A drone's turning range sensor looks out through this front frame. Measure forward from the pan axis, and sideways and up from the middle of the head. Behind it is a sleeve of 21.3 × 13.9 mm with 3.2 mm corners and 1.1 mm walls, which ends 7.2 mm forward. The sensor's board is 18.4 × 11.0 mm with 1.75 mm corners, its front 5.7 mm forward; from it rise a receiver barrel 9.0 mm in diameter, 2.8 mm to one side, and an emitter barrel of 3.4 mm, 5.2 mm to the other and 1 mm down. The receiver's dome ends at 14.4 mm. A dark window plate, 18.7 × 11.3 × 1.1 mm with 1.9 mm corners, lies round the barrels with its back at 12.6 mm. Loads are those of fingers on the head. The factory needs 60,000 a year.

The frame joins three things, the sleeve, the board and the window, so each gets its own seat in one ABS moulding, painted like the sleeve.

The outside continues the sleeve's 21.3 × 13.9 mm and ends at 14.0 mm with a rounded edge. A spigot 1.5 mm long enters the sleeve with 0.03 to 0.07 mm for cement, and its end face at 5.7 mm is where the board is glued.

The receiver sets the wall. Its 9.0 mm barrel leaves 2.45 mm above and below, and the bore takes 9.2 mm there, so it passes with 0.1 mm to spare. The thickness that remains forms a ledge about 1.1 mm wide for the window, which lies 0.3 mm below the rim. The dome stands 0.4 mm proud and can be scratched.

The window's seat opens forward; the spigot, its end face and the bore are formed from the rear, so two plates form it all.

The part in FreeCAD (millimetres):

```python
"""Turret bezel: z forward from the pan axis, y up from the middle of the head."""

import math

import FreeCAD as App
import Part
from FreeCAD import Vector

WALL, THIN = 1.2, 1.1  # the rim round the window; the sleeve's wall
DRAFT = 1
GLUE = 0.04  # bond line
PAN_Y = -64
HEAD_WIDTH, HEAD_HEIGHT, HEAD_RADIUS = 21.3, 13.9, 3.2
HEAD_FACE, HEAD_SEAM, HEAD_SPIGOT = -78, -71.2, 1.5
FACE_SUNK, FACE_THICK = 0.3, 1.1


def tan(angle):
    return math.tan(math.radians(angle))


def outline(z, inset):
    """A wire round the head's plan at z, moved in by inset."""
    x, y = HEAD_WIDTH / 2 - HEAD_RADIUS, HEAD_HEIGHT / 2 - HEAD_RADIUS
    radius = HEAD_RADIUS - inset
    corners = []
    for cx, cy, start in ((-x, -y, 180), (x, -y, 270), (x, y, 0), (-x, y, 90)):
        angles = [math.radians(start + turn) for turn in (0, 45, 90)]
        corners.append([Vector(cx + radius * math.cos(a), cy + radius * math.sin(a), z) for a in angles])
    edges = []
    for corner, after in zip(corners, corners[1:] + corners[:1]):
        edges.append(Part.Arc(*corner).toShape())
        edges.append(Part.LineSegment(corner[-1], after[0]).toShape())
    return Part.Wire(edges)


def head_loft(*levels):
    return Part.makeLoft([outline(z, inset) for z, inset in levels], True, True)


def prism(z0, z1, draft, inset):
    """The outline at z0, narrowing by the draft on its way up or down to z1."""
    return head_loft((z0, inset), (z1, inset + abs(z1 - z0) * tan(draft)))


FACE_Z, FRONT_SEAM = PAN_Y - HEAD_FACE, PAN_Y - HEAD_SEAM
SPIGOT_WALL = 1.1


def make_turret_bezel():
    ledge, spigot = FACE_Z - FACE_SUNK - FACE_THICK, THIN + GLUE + 0.03
    bezel = head_loft((FRONT_SEAM, 0), (FACE_Z - 0.6, 0.07), (FACE_Z - 0.15, 0.25), (FACE_Z, 0.55))
    bezel = bezel.fuse(prism(FRONT_SEAM, FRONT_SEAM - HEAD_SPIGOT, 0, spigot)).removeSplitter()
    bezel = bezel.cut(prism(ledge, FACE_Z + 1, -DRAFT, WALL + 0.05))
    bezel = bezel.cut(prism(FRONT_SEAM - 2, FACE_Z, 0.55, spigot + SPIGOT_WALL))
    return bezel.removeSplitter()


result = make_turret_bezel()
Part.show(result)
```
